The flight controller of a spraying drone keeps its log on a memory card behind a slot in its case. The slot needs a cover that the crew can take off.

- Datum: the middle between two M2 tapped holes, 26 mm apart, in the case's flat outer face. They go right through its 2.4 mm wall.
- The slot is about 17 × 4 mm; its middle lies 0.5 mm below the datum.
- The face is free from 4.2 mm below the datum, where the case's seam runs, to 6.8 mm above.
- A foam gasket 1 mm thick lies between, to be squeezed evenly to 0.7 mm.
- M2 × 5 cap screws, heads 3.8 mm across.
- Dust and spray drift; no load but the gasket's push.
- 5,000 a year.

Only the gasket loads this cover, so a flat plate is stiff enough, but it needs a stop at each screw. It is moulded in PC-ABS, 33 × 8 × 1.5 mm, with no ribs or lip, which keeps the mould to two plain halves.

That stop is a boss 4.4 mm across and 0.7 mm high round each hole, on the gasket's side. Without it, the gasket can't be squeezed evenly. At about 0.05 MPa the foam pushes back with some 10 N in all, while one M2 screw turned to only 0.1 Nm pulls about 250 N (0.1 / (0.2 × 0.002)). The ends would go down well past 0.7 mm, and the middle would bow outward. Clamped on the two bosses, the plate bows less than 0.05 mm over the 21.6 mm between them (0.4 N/mm × 21.6⁴ / (384 × 2300 MPa × 2.25 mm⁴) = 0.044 mm).

The height of 8 mm is what the seam allows: 4 mm below the screws' line, where 4.2 is free. That still leaves about 1.4 mm of gasket under the slot, its narrowest land. Sideways there are about 3 mm between the slot's end and each screw hole, so the seal passes inside the screws. Their holes open into the case, though, so the screws go in with a little non-hardening thread sealant.

The holes are 2.4 mm for M2. The ends reach 3.5 mm past the screws' axes, enough to carry the 3.8 mm heads, and the corners are rounded to 3 mm. The gasket's designer is asked to cut it to the same outline, but with 5 mm holes to clear the bosses; that leaves about 1.9 mm of foam between each hole and the slot's end. It has no opening, so it must be stuck to the cover: on the case it would shut the slot.

CAD program (CadQuery, mm):

```python
"""Card lid. z = 0 is its gasket side, 0.7 mm out from the datum on the case; y points up."""

import cadquery as cq

CLEAR = {2: 2.4, 3: 3.4, 4: 4.5, 5: 5.5, 6: 6.6}
CARD_LID_SCREW = 13

CARD_LID_T = 1.5
CARD_BOSS_D, GASKET_GAP = 4.4, 0.7  # the bosses stand on the case, and stop the screws at the gasket's right squeeze
thickness = CARD_LID_T
screws = [(-CARD_LID_SCREW, 0), (CARD_LID_SCREW, 0)]

result = (
    cq.Workplane("XY")
    .rect(2 * CARD_LID_SCREW + 7, 8)
    .extrude(thickness)
    .edges("|Z")
    .fillet(3)
)

bosses = cq.Workplane("XY").pushPoints(screws).circle(CARD_BOSS_D / 2).extrude(-GASKET_GAP)
holes = (
    cq.Workplane("XY", origin=(0, 0, -GASKET_GAP))
    .pushPoints(screws)
    .circle(CLEAR[2] / 2)
    .extrude(GASKET_GAP + thickness)
)

result = result.union(bosses).cut(holes)
```
